In a rubber-tracked robot this part carries two acetal rings of drive pins and turns them with the shaft. On one side it meets a hub 56 mm across with six M6 threads on a 21 mm radius; the 25 mm shaft end stands 4 mm proud of that hub and has an M8 thread in its middle. The rings are 160 mm outside and 110 in the bore, with bases 8 mm thick, one on each side, held by nine M6 screws on a 67 mm radius. All of this rim must run in the 23 mm between two rows of track lugs. Torque is 34 N m, 52 at the peak, from -20 to 40 °C in mud; 200 a year.

Two 8 mm ring bases leave 7 mm of the 23, so the rim is 6 mm thick and the whole runs with 0.5 mm on each side. Toward the hub the disc thickens to 12 mm. The steps, 3 mm high on each face, centre the rings.

Those steps are 109.6 mm across. Between 20 and -20 °C an acetal bore of 110 mm shrinks 0.38 mm more than aluminium, so with 0.4 mm of play the rings don't split on it.

It is turned from 6061-T6, drilled, and anodised. A 25 mm pilot, 4 mm deep, centres the disc on the shaft end, and a countersunk M8 hole takes the screw that holds it there. At the peak each of the six hub screws passes 52 / (6 x 0.021) = 413 N. The outer face is sunk 6 mm between radii of 30 and 52 mm, which saves about 90 g and leaves 6 mm of metal.

The model, in FreeCAD:

```python
"""Sprocket disc."""

import math
import FreeCAD as App
import Part
from FreeCAD import Vector


def polar(start, length, angle):
    return (start[0] + length * math.cos(math.radians(angle)), start[1] + length * math.sin(math.radians(angle)))


def heading(a, b):
    return math.degrees(math.atan2(b[1] - a[1], b[0] - a[0]))


CLEAR = {3: 3.4, 4: 4.5, 5: 5.5, 6: 6.6, 8: 9}  # ISO 273, medium
SINK_D = 18
LEAD = 0.5  # lead-in chamfer
EDGE_BREAK = 0.3  # on cut edges that a hand meets
SPROCKET_D = 160
DRIVE_BEARING = (25, 47, 12)
DISC_T = 12
DISC_RIM = 6
PIN_RING_BORE = 110
PIN_RING_PLAY = 0.4  # on the disc's register: the acetal shrinks onto it at -20 C
PINS = 9
PIN_CIRCLE = 67
RING_SEAT = (DISC_T - DISC_RIM) / 2
HUB_SCREWS = 6
HUB_CIRCLE = 21
DISC_POCKET = (30, 52, 6)  # the outer face is sunk round the hub: radii and depth
DISC_PILOT = 4
SHAFT_D = DRIVE_BEARING[0]


def turned(*points):
    """Half section of a round piece about z, through (r, z) or (r, z, chamfer)."""
    corners = []
    for before, p, after in zip([points[-1], *points], points, [*points[1:], points[0]]):
        corners += [polar(p, p[2], heading(p, q)) for q in (before, after)] if len(p) == 3 else [p]
    section = [Vector(r, 0, z) for r, z in corners]
    return Part.Face(Part.makePolygon(section + section[:1]))


def disc_blank():
    """As turned, with a register for a pin ring on each face."""
    register, rim, front = (PIN_RING_BORE - PIN_RING_PLAY) / 2, SPROCKET_D / 2, DISC_T - RING_SEAT
    section = turned((SHAFT_D / 2, 0, LEAD), (register, 0, LEAD), (register, RING_SEAT), (rim, RING_SEAT, EDGE_BREAK), (rim, front, EDGE_BREAK), (register, front), (register, DISC_T, LEAD),
                     (CLEAR[8] / 2, DISC_T, (SINK_D - CLEAR[8]) / 2), (CLEAR[8] / 2, DISC_PILOT), (SHAFT_D / 2, DISC_PILOT))
    return section.revolve(Vector(0, 0, 0), Vector(0, 0, 1), 360)


def disc_pocket():
    """The ring-shaped pocket, with its floor corners rounded."""
    inner, outer, depth = DISC_POCKET
    floor = DISC_T - depth
    pocket = Part.makeCylinder(outer, depth, Vector(0, 0, floor)).cut(Part.makeCylinder(inner, depth, Vector(0, 0, floor)))
    return pocket.makeFillet(1, [e for e in pocket.Edges if e.BoundBox.ZMax < floor + 0.1])


def polar_holes(radius, circle, count, start=0):
    """Cutters for through holes, evenly spaced on a circle."""
    return [Part.makeCylinder(radius, DISC_T + 2, Vector(*polar((0, 0), circle, start + i * 360 / count), -1))
            for i in range(count)]


def make_sprocket_disc():
    disc = disc_blank().cut(disc_pocket())
    holes = polar_holes(CLEAR[6] / 2, PIN_CIRCLE, PINS) + polar_holes(CLEAR[6] / 2, HUB_CIRCLE, HUB_SCREWS, 30)
    return disc.cut(Part.makeCompound(holes)).removeSplitter()


result = make_sprocket_disc()
Part.show(result)
```
